- Job: upper load floor of a utility cart, held by four corner columns; a handle unit hangs on one end. 30,000 a year.
- Datum: centre of the underside, level with the walls' lower edge, z up.
- Column faces: x = ±470, y = ±324, 68 mm along each side. Measured inward from these faces, each column has a flat top at z = 9, a 10 mm peg 12 mm high at (34, 34), 6 mm screws at (46, 60) and (60, 46) reaching z = 27.5, and a lip from 14 to 22.8 mm, up to z = 49.
- Handle unit: slides up at x = 470. T-slots at y = ±51 and ±288 are 4.6 mm deep, at least 21 mm wide, with throats of at least 5 mm, all at z = 97; they draw in by 0.5° a side downward. Its lugs bear on the underside at z = 0, from x = 435 outward; their 6 mm screws rise 18 mm at x = 445, y = ±165 and ±237.
- Goods below need everything above z = -75.
- Loads: 125 kg spread evenly, sag at most 10 mm over weeks; 220 N push or pull from the handle.
- Damp, oil, knocks.

Everything joins this tray from below, so all its joints can open in the same direction as the mould. I injection mould it in polypropylene, which needs no paint.

Four T-rails, 70 mm long with heads 20 mm wide and 4 mm thick, fit the handle's slots. Their lower ends are chamfered to lead in.

Each corner is hollow up to the rim, and the inner wall steps in 12 mm, which makes the gap for the column's lip. Ribs and bosses there end at z = 9 and rest on the column. The screw holes stop 3 mm below the load surface, so no screw pierces the floor.

The floor is 4 mm thick on diagonal ribs, 30 mm deep at the walls and 90 mm in the middle. They end at z = -60, 15 mm inside the room given. I estimate 2.2 mm of sag at once and 7 to 8 mm after weeks, within the 10 mm limit under a lasting full load. Ribs only 54 mm deep in the middle would miss it, with 13 to 14 mm after weeks. By my estimate the deeper ribs raise the second moment of area from 2.6 to 4.9 million mm⁴ lengthwise and from 2.0 to 3.3 million across, so the tray is about 1.8 times as stiff.

CAD program (CadQuery, mm):

```python
"""Top tray."""

from math import hypot, radians, tan
import cadquery as cq

WALL = 4
RIB = 2.5  # at z = 0; the deeper tips in the middle thin to 1.45
DRAFT = 1
RIB_DRAFT = 0.5
PLAY = 0.3  # between mouldings
LENGTH = 940
WIDTH = 648
TRAY_H = 101
INSET = 10  # from the rim's edge to the wall
BEAD, ARCH_R = 11, 12  # width of the beads, and the radius where they turn down
SKIRT = 4  # the beads are hollow behind a skirt
RIM_R = 22
RIM_Z = TRAY_H - WALL  # underside of the rim flange
RIB_H, CELL, RIBS = 30, (86, 64), 21  # diamond ribs: depth at the walls, diagonals, number each way
CROWN = 60  # how much deeper the ribs are under the middle of a floor
CROWN_BASE, CROWN_FLAT = (860, 590, 220), (640, 370, 145)  # length, width and corner chamfer
GATE_POST = 6  # in the middle of the ribs: the melt enters through it
FLOOR_Z, FLOOR_R = RIB_H + WALL, 2
CORNER, STEP = 78, 12  # the top tray's stepped corners: length along each wall, and how far they stand in
CORNER_WALL = 4.5  # at its root; the draft thins it
SEAT = 86  # a rib fences off each column's seat, clear of the step above it
POST, POST_R = 68, 30  # width of a flank, outer radius
LAP = 9  # how far a column overlaps each tray
PEG_D = 10
RAILS = (-288, -51, 51, 288)  # T-rails take the moment of a hand on the handle unit
RAIL_W, RAIL_L, RAIL_LEAD = 20, 70, 1
LUGS = (-237, -165, 165, 237)  # the handle unit's lugs, screwed under this tray, take the hand's weight
LUG_SCREW = 25
PILOT_D = 4.9
SCREW_BOSS = 12
LEDGE_IN = (46, 60)
POST_X, POST_Y = (LENGTH - POST) / 2, (WIDTH - POST) / 2  # axis of the peg
SIDES = [(1, 1), (-1, 1), (-1, -1), (1, -1)]
POSTS = [(i * POST_X, j * POST_Y) for i, j in SIDES]
LUG_SCREWS = [(LENGTH / 2 - LUG_SCREW, y) for y in LUGS]
LEDGE_SCREWS = [(i * (LENGTH / 2 - a), j * (WIDTH / 2 - b)) for i, j in SIDES for a, b in (LEDGE_IN, LEDGE_IN[::-1])]


def lean(height, angle):
    return height * tan(radians(angle))


def tray_plan(inset, radius=POST_R):
    """Length, width and corner radius."""
    return LENGTH - 2 * inset, WIDTH - 2 * inset, radius - inset


def rounded(length, width, radius=0):
    plan = cq.Sketch().rect(length, width)
    return plan.vertices().fillet(radius).reset() if radius else plan


def drafted(plan, z, height, draft):
    """A block from its plan at z to z + height, where it is narrower, or wider if the draft is negative."""
    if draft < 0:  # drawn from its wide end
        length, width, radius = plan
        d = lean(abs(height), -draft)
        plan = (length + 2 * d, width + 2 * d, radius + d if radius else 0)
        z, height, draft = z + height, -height, -draft
    return cq.Workplane("XY", origin=(0, 0, z)).placeSketch(rounded(*plan)).extrude(height, taper=draft)


def beads(side, width):
    """The beads of two facing walls, between the columns: a flange whose skirt turns down at both ends."""
    length = side - 2 * (POST + PLAY)
    outline = (length, width, 0)
    hollow = (length - 2 * SKIRT, width - 2 * SKIRT, 0)
    arch = (
        cq.Sketch()
        .trapezoid(length - 2 * BEAD, TRAY_H - BEAD, 90 - RIB_DRAFT)
        .vertices(">Y")
        .fillet(ARCH_R)
        .reset()
    )
    return (
        drafted(outline, RIM_Z, -RIM_Z, RIB_DRAFT)
        .union(drafted(outline, RIM_Z, WALL, DRAFT))
        .cut(drafted(hollow, RIM_Z, -RIM_Z, -RIB_DRAFT))
        .cut(
            cq.Workplane("XZ", origin=(0, 0, (TRAY_H - BEAD) / 2))
            .placeSketch(arch)
            .extrude(LENGTH, both=True)
        )
    )


def crown():
    """The shallow mound under a floor, out of which its ribs are cored"""
    base, flat = (
        cq.Sketch().rect(length, width).vertices().chamfer(corner).reset()
        for length, width, corner in (CROWN_BASE, CROWN_FLAT)
    )
    return cq.Workplane("XY").placeSketch(base, flat.moved(cq.Location((0, 0, -CROWN)))).loft(ruled=True)


def rib_cells(inset, clear_x, clear_y):
    """The hollows between the ribs under a floor. A rib fences off each corner beyond clear_x, clear_y."""
    root, deep = RIB + 2 * lean(RIB_H, RIB_DRAFT), RIB_H + CROWN
    long, short = CELL
    plan = (
        rounded(*tray_plan(inset))
        .rarray(LENGTH, WIDTH, 2, 2)
        .rect(LENGTH - 2 * clear_x + RIB, WIDTH - 2 * clear_y + RIB, mode="s")
        .reset()
    )
    cells = (
        cq.Workplane("XY")
        .placeSketch(plan)
        .extrude(RIB_H, taper=RIB_DRAFT)
        .union(cq.Workplane("XY").placeSketch(plan).extrude(-CROWN))
    )
    rib = cq.Sketch().trapezoid(root, deep, 90 - RIB_DRAFT)
    for way in (1, -1):
        across = cq.Plane((0, 0, RIB_H - deep / 2), (short, way * long, 0), (-way * long, short, 0))
        cells = cells.cut(
            cq.Workplane(across)
            .rarray(long * short / hypot(long, short), 1, RIBS, 1)
            .placeSketch(rib)
            .extrude(LENGTH, both=True)
        )
    gate = cq.Solid.makeCone(
        GATE_POST / 2, GATE_POST / 2 + lean(deep, RIB_DRAFT), deep, cq.Vector(0, 0, -CROWN)
    )
    return cells.cut(cq.Workplane(obj=gate))


def bosses(places, d):
    boss = cq.Solid.makeCone(d / 2, d / 2 + lean(RIB_H, RIB_DRAFT), RIB_H)
    return cq.Workplane("XY").pushPoints(places).eachpoint(lambda loc: boss.moved(loc))


def top_room(grow=0, bays=True):
    """The inside of the top tray: a core as small as the corners allow, and bays that reach out to the walls between them."""
    inset = INSET + WALL - lean(WALL, DRAFT) - grow
    depth = FLOOR_Z - grow - TRAY_H
    room = drafted(tray_plan(inset + STEP, POST_R + STEP / 2), TRAY_H, depth, DRAFT)
    if bays:
        length, width, _ = tray_plan(inset)
        reach = 2 * (CORNER - grow)
        room = room.union(drafted((length, WIDTH - reach, 0), TRAY_H, depth, DRAFT))
        room = room.union(drafted((LENGTH - reach, width, 0), TRAY_H, depth, DRAFT))
    if not grow:
        room = room.faces("<Z").edges().fillet(FLOOR_R)
    return room


def corner_cores(side, height):
    """A core in each corner of the tray, from its wall to so far in from the rim's edge."""
    inset = INSET + CORNER_WALL - lean(RIM_Z, RIB_DRAFT)
    middle = (side + inset) / 2
    plan = (
        cq.Sketch()
        .rect(side - inset, side - inset)
        .vertices(">X and >Y")
        .fillet(POST_R - inset)
        .reset()
        .vertices("<X and <Y")
        .fillet(FLOOR_R)
        .reset()
    )
    core = cq.Workplane("XY").placeSketch(plan).extrude(height, taper=RIB_DRAFT)
    cores = cq.Workplane("XY")
    for turn, (i, j) in enumerate(SIDES):
        cores = cores.union(
            core.rotate((0, 0, 0), (0, 0, 1), 90 * turn)
            .translate((i * (LENGTH / 2 - middle), j * (WIDTH / 2 - middle), 0))
        )
    return cores


under = INSET + WALL + lean(RIM_Z - RIB_H, DRAFT)

# each corner is cored out up to the rim
seats = (
    corner_cores(SEAT - RIB / 2, RIB_H)
    .union(corner_cores(CORNER - RIB, RIM_Z))
    .cut(top_room(WALL, bays=False))
)
for inset in (POST / 2, LEDGE_IN[0]):  # ribs through the bosses of the peg and the screws
    outer = (LENGTH - 2 * inset + RIB, WIDTH - 2 * inset + RIB, 0)
    inner = (LENGTH - 2 * inset - RIB, WIDTH - 2 * inset - RIB, 0)
    seats = seats.cut(drafted(outer, 0, RIB_H, -RIB_DRAFT).cut(drafted(inner, 0, RIB_H, RIB_DRAFT)))

# the T-rails, at the end of the tray
rail = (
    drafted((SKIRT, RAIL_W, 0), RIM_Z, -RAIL_L, RIB_DRAFT)
    .translate((-SKIRT / 2, 0, 0))
    .union(
        drafted((INSET + SKIRT, SKIRT, 0), RIM_Z, -RAIL_L, RIB_DRAFT)
        .translate((-(INSET + SKIRT) / 2, 0, 0))
    )
    .faces("<Z")
    .edges()
    .chamfer(RAIL_LEAD)
)

tray = (
    drafted(tray_plan(0, RIM_R), RIM_Z, WALL - BEAD, RIB_DRAFT)
    .union(drafted(tray_plan(0, RIM_R), RIM_Z, WALL, DRAFT))
    .cut(drafted(tray_plan(SKIRT, RIM_R), RIM_Z, WALL - BEAD, -RIB_DRAFT))
    .union(drafted(tray_plan(INSET), RIM_Z, -RIM_Z, DRAFT))
    .union(beads(LENGTH, WIDTH))
)
for y in RAILS:
    tray = tray.union(rail.translate((LENGTH / 2, y, 0)))
tray = (
    tray.union(crown())
    .cut(top_room())
    .cut(rib_cells(under, LENGTH / 2 - SEAT, WIDTH / 2 - SEAT))
    .cut(seats)
    .union(bosses(LEDGE_SCREWS + LUG_SCREWS, SCREW_BOSS))
    .union(bosses(POSTS, PEG_D + 2 * RIB))
)

# the columns' ledges are let in
ledges = (
    cq.Workplane("XY")
    .rarray(LENGTH, WIDTH, 2, 2)
    .placeSketch(rounded(2 * (POST + PLAY), 2 * (POST + PLAY), FLOOR_R))
    .extrude(LAP, taper=DRAFT)
)
pilots = (
    cq.Workplane("XY")
    .pushPoints(LEDGE_SCREWS + LUG_SCREWS)
    .circle(PILOT_D / 2)
    .extrude(RIB_H + WALL / 4, taper=RIB_DRAFT)
)
pegs = (
    cq.Workplane("XY", origin=(0, 0, LAP))
    .pushPoints(POSTS)
    .circle((PEG_D + PLAY) / 2)
    .extrude(RIB_H - LAP, taper=DRAFT)
)

result = tray.cut(ledges).cut(pilots).cut(pegs)
```
